On the right side of a breaker truck, one part has to join the truck's top plate to the case above it.

Heights count from the plate, y from the centre line, x forward from the rear one of two 9 mm holes in the plate. These lie at y 217, 54 apart.

- The case's floor lies 89 up. M6 screws come through your part from below at x -2.5 and 62, y 246. The case's side wall ends at y 255.
- A moulded ramp, 50 high, lies flat against your part's outside at y 237. It needs two M6 threads there, at x -13 and 58.5, 24.5 up.
- Linkage fills the space inside y 200, and an apron begins at x 78.

Allow 520 N of weight, half of about 106 kg, and 600 N along x, half of the racking force, acting 316 above the plate. Your part must be earthed through the faces by which it is bolted on. Indoor use; 1,500 a year.

The case is wider than the space between the ramps, so the part must step outward on its way up. A Z of 3 mm sheet does this with two bends. The upper flange turns out by 18 and ends flush with the case's wall. The lower one turns in, because the ramp takes the outside, and stops at y 205, clear of the linkage.

The web is 96 long and stands along x, so it takes the racking force in its own plane. How far the flanges give is to be tested. Its outer face is the ramp's seat. Two holes in it take clinch nuts, so the ramp is screwed on from outside alone. The rear hole's centre lies 9 from the web's rear edge, because an M6 clinch nut needs 8.6. A web of 94 would leave only 7 there, 1.6 short, so the edge would bulge and the nut could turn.

The blank is laser-cut, which needs no tool of its own. The upper flange's holes come within 3 mm of the bend and would be pulled out of shape, so they are drilled after bending. The leg is then tumbled and powder-coated, but for the faces that lie on the plate and under the case's floor. These are masked, so that bare metal earths the leg.

CAD program (CadQuery, mm):

```python
"""Right leg. The plate's top is at z = 63 and its rear hole at x = 170; y = 0 is the web's outer face, 237 from the centre line."""

import cadquery as cq

CLEAR = {3: 3.4, 4: 4.5, 5: 5.5, 6: 6.6, 8: 9, 10: 11, 12: 13.5}  # ISO 273, medium
CLINCH = {4: (5.4, 7.9, 2), 6: (8.7, 11, 4)}  # shank, body, height
SHEET, BEND = 3, 3
TRUCK_TOP = 63
LEG_X, LEG_Y = (148, 244), 237  # the rear clinch nut needs 8.6 from its centre to the edge
LEG_BOLT_X, FOOT_BOLT_Y = (170, 224), 217
RAMP_SCREWS = [(157, 87.5), (228.5, 87.5)]
CASE_HALF = 255
CASE_BOTTOM = 152
SILL_BOLT_X, SILL_BOLT_Y = (167.5, 232), 246

OUTER = BEND + SHEET  # outside bend radius

# The bent sheet: sill flange on top, web, foot flange below
leg = (
    cq.Workplane("YZ", origin=(LEG_X[0], 0, 0))
    .moveTo(CASE_HALF - LEG_Y, CASE_BOTTOM)
    .lineTo(BEND, CASE_BOTTOM)
    .tangentArcPoint((-SHEET, CASE_BOTTOM - OUTER), relative=False)
    .lineTo(-SHEET, TRUCK_TOP + OUTER)
    .tangentArcPoint((-OUTER, TRUCK_TOP + SHEET), relative=False)
    .lineTo(-32, TRUCK_TOP + SHEET)
    .lineTo(-32, TRUCK_TOP)
    .lineTo(-OUTER, TRUCK_TOP)
    .tangentArcPoint((0, TRUCK_TOP + OUTER), relative=False)
    .lineTo(0, CASE_BOTTOM - OUTER)
    .tangentArcPoint((BEND, CASE_BOTTOM - SHEET), relative=False)
    .lineTo(CASE_HALF - LEG_Y, CASE_BOTTOM - SHEET)
    .close()
    .extrude(LEG_X[1] - LEG_X[0])
)

sill_holes = (
    cq.Workplane("XY", origin=(0, 0, CASE_BOTTOM - SHEET))
    .pushPoints([(x, SILL_BOLT_Y - LEG_Y) for x in SILL_BOLT_X])
    .circle(CLEAR[6] / 2)
    .extrude(SHEET)
)
foot_holes = (
    cq.Workplane("XY", origin=(0, 0, TRUCK_TOP))
    .pushPoints([(x, FOOT_BOLT_Y - LEG_Y) for x in LEG_BOLT_X])
    .circle(CLEAR[8] / 2)
    .extrude(SHEET)
)
ramp_holes = (
    cq.Workplane("XZ")
    .pushPoints(RAMP_SCREWS)
    .circle(CLINCH[6][0] / 2)
    .extrude(SHEET)
)

result = leg.cut(sill_holes).cut(foot_holes).cut(ramp_holes)
```
